Under the wet floor of a laboratory machine, a camera looks up through a glass pane at codes on tube bottoms; this part holds the pane in the floor. The pane is 96 x 124 x 3 mm and lies in an opening of 96.6 x 124.6 mm in a 3 mm plate, and its top must be flush with the plate so that spills wipe off. Four M4 studs hang from the plate at ±55 mm across and ±45 mm along, measured from the pane's centre. Toward the front, the wall of a drip trough stands 69 mm along from that centre, and its rim reaches to 0.5 mm below the plate's underside. The camera needs a clear view of at least 76 x 112 mm. Loads are the pane's own weight and a wiping hand, and 300 are needed each year.

Plate and pane are both 3 mm thick, so a flat ring screwed against the plate's underside puts the glass flush without any step or shim. It is laser cut from 2 mm aluminium 5052-H32 and anodised black, which keeps stray reflections out of the camera.

The inner opening is 86 x 116 mm. That clears the 76 x 112 mm view and leaves a ledge under the glass, 5 mm wide on the long sides and 4 mm on the short ones, for a continuous bead of glue. That bead seals only the glass to the ring: a spill can still run down the 0.3 mm gap round the pane and creep out between ring and plate. A second continuous bead must go between those two, inside the studs, before the nuts are tightened. With both beads pressed out to the same thin film, the glass stays flush.

The outside is 124 x 136 mm. Across the width it must reach past the studs at ±55 mm, and 4.75 mm of metal remains outside each 4.5 mm hole. Along the length no stud asks for room, so the ring overlaps the plate by only 5.7 mm. At a length of 138 mm its front edge would lie 69 mm from the centre and touch the trough's wall with no gap, and the 0.25 mm of play in the holes could push it into the wall. At 136 mm the gap is 1 mm, and 0.75 mm with that play taken up. The holes' play lets the ring settle before the nuts are tightened.

The model, in CadQuery:

```python
"""Window frame."""

import cadquery as cq

SIDES = (-1, 1)


def four(dx, dy, x=0, y=0):
    return [(x + i * dx, y + j * dy) for i in SIDES for j in SIDES]


WINDOW_SIZE = (96, 124)
WINDOW_FRAME_T = 2
WINDOW_STUDS = four(55, 45)
CLEAR = {2: 2.4, 2.5: 2.9, 2.9: 3.4, 3: 3.4, 4: 4.5, 5: 5.5, 6: 6.6}

opening = (
    cq.Workplane("XY")
    .rect(WINDOW_SIZE[0] - 10, WINDOW_SIZE[1] - 8)
    .extrude(-WINDOW_FRAME_T)
    .edges("|Z")
    .fillet(4)
)

frame = (
    cq.Workplane("XY")
    .rect(WINDOW_SIZE[0] + 28, WINDOW_SIZE[1] + 12)  # its front edge stays 1 clear of the trough's wall
    .extrude(-WINDOW_FRAME_T)
    .edges("|Z")
    .fillet(4)
    .cut(opening)
)

studs = (
    cq.Workplane("XY")
    .pushPoints(WINDOW_STUDS)
    .circle(CLEAR[4] / 2)
    .extrude(-WINDOW_FRAME_T)
)

result = frame.cut(studs)
```
